A robotic mower shows a line of white light on the left of its face, so people see it at dusk. One small white LED has to fill that line. The datum is the LED's centre on the flat black front panel, with x outboard and y up.

- The LED shines through a 4 mm hole in the panel. Its circuit board covers the back of the panel there.
- The panel is flat to 28.5 mm outboard of the LED. From there it curves back at a radius of 16 mm.
- The line should be about 70 mm long and rise outboard at about 28 degrees.
- An amber lamp's housing lies below. Its upper edge passes 12 mm under the LED and rises outboard at 32 degrees.
- The piece must let light through, hide the hole, and keep rain out of it.
- Sun, hosing and knocks from twigs. It carries no other load.
- 4,000 a year.

One LED lights a long line only if there is room for the light to spread, so the strip is a hollow cover and not a flat lens. It is moulded in UV-stabilised white PC, which passes and scatters light, stands the sun and takes a knock from a twig.

The cover is about 7 mm wide at the LED and runs from 30 mm inboard of it to 31 mm outboard, clear of the amber lamp. It stands 20 mm off the panel at the inboard end and falls to 9 mm outboard. Over the LED that leaves some 13 mm of free depth.

The walls are 1.6 mm throughout, so the strip has no thick places that would show as shadows or sink marks. The sides have 1 degree of draft and the back is open, so the mould needs no slides. The open rim is bonded to the panel all round, with a glue that fills the 0.2 mm by which the panel curves away from its outboard end. That seals the hole and needs no screws where the circuit board lies.

The part in CadQuery (millimetres):

```python
"""Left lamp strip. The panel's face is z = 0, and the LED's centre lies at x = 41, y = 42.6."""

import math
import cadquery as cq

DRAFT = 1
STRIP, STRIP_FACE = [(13, 28, 0), (27, 31, 0), (72, 56, 1), (72, 63, 1), (11, 31, 0)], [(11, 20), (72, 9)]


def cos(degrees):
    return math.cos(math.radians(degrees))


def tan(degrees):
    return math.tan(math.radians(degrees))


def outline(corners, z=0, grow=0):
    """A closed wire through corners (x, y, radius), anticlockwise, grown outward."""
    wire = cq.Workplane("XY", origin=(0, 0, z))
    for i, (a, b, c) in enumerate(zip(corners[-1:] + corners[:-1], corners, corners[1:] + corners[:1])):
        come = cq.Vector(b[0] - a[0], b[1] - a[1]).normalized()
        go = cq.Vector(c[0] - b[0], c[1] - b[1]).normalized()
        turn = math.degrees(math.atan2(come.cross(go).z, come.dot(go)))
        out = cq.Vector(come.y + go.y, -come.x - go.x).normalized()
        corner = cq.Vector(b[0], b[1]) + out * (grow / cos(turn / 2))
        r = max(b[2] + math.copysign(1, turn) * grow, 0.3) if b[2] else 0
        reach = r * tan(abs(turn) / 2)
        start, end = corner - come * reach, corner + go * reach
        wire = wire.lineTo(start.x, start.y) if i else wire.moveTo(start.x, start.y)
        if r:
            middle = corner - out * math.copysign(r / cos(turn / 2) - r, turn)
            wire = wire.threePointArc((middle.x, middle.y), (end.x, end.y))
    return wire.close().val()


def drafted(corners, z0, z1, grow=0, draft=DRAFT):
    """A prism that has the outline at z0 and narrows toward z1."""
    ends = [outline(corners, z0, grow), outline(corners, z1, grow - abs(z1 - z0) * tan(draft))]
    return cq.Workplane(obj=cq.Solid.makeLoft(ends, True))


def strip_form(depth):
    (x0, high0), (x1, high1) = STRIP_FACE
    top = cq.Plane(origin=(x0, 0, high0 - depth), xDir=(0, 1, 0), normal=(high0 - high1, 0, x1 - x0))
    above = cq.Workplane(top).rect(200, 200).extrude(50)
    return drafted(STRIP, -depth, 34, -depth).cut(above)


def make_left_lamp_strip():
    return strip_form(0).cut(strip_form(1.6))


result = make_left_lamp_strip()
```
